Part of a swivelling front caster on a robotic mower: it joins the wheel to the upright stem.

Datum: the stem's axis, and the ground at z = 0.
- Wheel: 68 mm across, 28 mm wide at the hub, its centre 16 mm behind the axis.
- Axle: 6 mm, with 36 mm between its head and its clip.
- Stem: 7.95 mm, not to turn or pull out. Its 12 mm collar rests on this part at z = 81, and it may reach down to z = 69.5.
- A coil spring round the stem, 18.4 mm outside and 16.6 mm inside, stands on this part at z = 77.
- Beyond 9.6 mm from the axis, a fixed ring overhead begins at z = 79.5.
- Load at the ground: 150 N up, 50 N sideways.
- Mud, wet grass, full turns.
- Two per mower, 60,000 a year.

Glass-filled nylon doesn't rust, takes knocks and lets the whole fork be moulded in one piece, parted in the wheel's plane.

Two cheeks, about 3.2 mm thick at the axle, stand 36 mm apart outside and leave some 0.8 mm on each side of the hub. The axle holes are 6.1 mm, with about 3.7 mm of material below them. A bridge 3.5 mm thick joins the cheeks at z = 77 and carries the spring, 2.5 mm under the fixed ring.

The bridge alone would hold the stem poorly, so a 14 mm boss runs through it from z = 69.5 to 81. That gives an 11.5 mm press fit in a 7.9 mm bore. The boss fits inside the spring and clears the wheel by about 2.6 mm.

With 150 N upward the bridge bends with about 75 × 9.4 = 700 N·mm. The 50 N sideways, shared by both cheeks, adds about 25 × 41 + 52 × 9.4 = 1500 N·mm on one side. Together that is 2200 N·mm. The bridge's rounded edges leave it a section modulus of about 51 mm³, so it bends at about 43 MPa. The 16 mm of trail also twists that side with (75 + 52) × 16 = 2000 N·mm, about 20 MPa in shear, and the two combine to about 55 MPa.

Wet glass-filled nylon, at some 100 MPa, stands that in a plain section, but not at sharp inside corners under the bridge: there the stress at least doubles, to 110 MPa or more, which is over its strength. So these corners have a 1.5 mm radius, round the boss and along both cheeks; that holds the peak to about 1.5 × 55 = 83 MPa.

The model, in build123d:

```python
"""Caster fork."""

import functools
import math
from build123d import *

CASTER_R = 34
TRAIL = 16
FORK_TOP = 81
FORK_W = 36
CASTER_STEM_D = 8
UP = Vector(0, 0, 1)
SIDES = (-1, 1)


def mitre(a, b):
    return (a + b) / (1 + a.dot(b))


def outline(points, radius, grow=0.0, z=0.0, on=Plane.XY):
    """A polygon (anticlockwise) with rounded corners, grown outward."""
    points, arcs, corners = [Vector(*p, z) for p in points], [], []
    for a, b, c in zip(points[-1:] + points[:-1], points, points[1:] + points[:1]):
        n, m = (b - a).cross(UP).normalized(), (c - b).cross(UP).normalized()
        r = math.copysign(radius, n.cross(m).Z)
        corners.append(on.from_local_coords(b + mitre(n, m) * grow))
        arcs.append([on.from_local_coords(b - mitre(n, m) * r + way * (r + grow)) for way in (n, (n + m).normalized(), m)])
    if not radius:
        return Wire.make_polygon(corners)
    return Wire([edge for arc, after in zip(arcs, arcs[1:] + arcs[:1]) for edge in (Edge.make_three_point_arc(*arc), Edge.make_line(arc[2], after[0]))])


def block(points, radius, z0, z1, grow=0.0, draft=1.0, on=Plane.XY):
    """The outline at z0, drawn to z1 and narrowing on the way."""
    less = abs(z1 - z0) * math.tan(math.radians(draft))
    ends = [outline(points, radius, grow, z0, on), outline(points, radius, grow - less, z1, on)]
    if radius:
        return Solid.make_loft(ends, ruled=True)
    walls = [Face(Wire.make_polygon([a @ 0, a @ 1, b @ 1, b @ 0])) for a, b in zip(*(end.edges() for end in ends))]
    return Solid(Shell([*walls, *(Face(end) for end in ends)])).fix()


def oblong(x0, x1, width, y=0.0):
    return [(x0, y - width / 2), (x1, y - width / 2), (x1, y + width / 2), (x0, y + width / 2)]


def peg(d, z0, z1, at=(0, 0), draft=0.6):
    """A round boss or core pin that is d across at z0 and narrows toward z1."""
    h = abs(z1 - z0)
    plane = Plane((at[0], at[1], z0), x_dir=(1, 0, 0), z_dir=(0, 0, z1 - z0))
    return Solid.make_cone(d / 2, d / 2 - h * math.tan(math.radians(draft)), h, plane) if draft else Solid.make_cylinder(d / 2, h, plane)


def rod(d, z0, z1, at=(0, 0)):
    return peg(d, z0, z1, at, 0)


SIDE_VIEW = Plane((0, 0, 0), x_dir=(1, 0, 0), z_dir=(0, -1, 0))


def centred(size, x=0.0):
    return oblong(x - size[0] / 2, x + size[0] / 2, size[1])


FORK_BOSS_Z, FORK_SHOULDER = 69.5, 77
FORK_ROOT_R = 1.5  # the inside corners under the bridge, where the load pulls them open
FORK = [(TRAIL - 7, 27), (TRAIL + 8, 27), (TRAIL + 9, 42), (17, FORK_SHOULDER), (-16, FORK_SHOULDER), (-13, 56)]


def fork_gap():
    """The room between the cheeks; its rounded top edges leave a radius round the boss and along both cheeks."""
    gap = block(centred((120, FORK_W - 7)), 0, 0, 73.5, 0.7, 0.6) - peg(14, 74, FORK_BOSS_Z)
    return gap.fillet(FORK_ROOT_R, gap.faces().sort_by(Axis.Z)[-1].edges())


@functools.cache
def fork_blank():
    with BuildPart() as fork:
        add([block(FORK, 6, 0, side * FORK_W / 2, on=SIDE_VIEW) for side in SIDES])
        add(peg(14, 75, FORK_TOP))
        add(rod(6.1, -30, 30, (TRAIL, CASTER_R)).moved(SIDE_VIEW.location), mode=Mode.SUBTRACT)
    return fork.part


def fork_bore():
    return rod(CASTER_STEM_D - 0.1, FORK_BOSS_Z, 130)


with BuildPart() as fork:
    add(fork_blank())
    add([fork_gap(), fork_bore()], mode=Mode.SUBTRACT)

result = fork.part
```
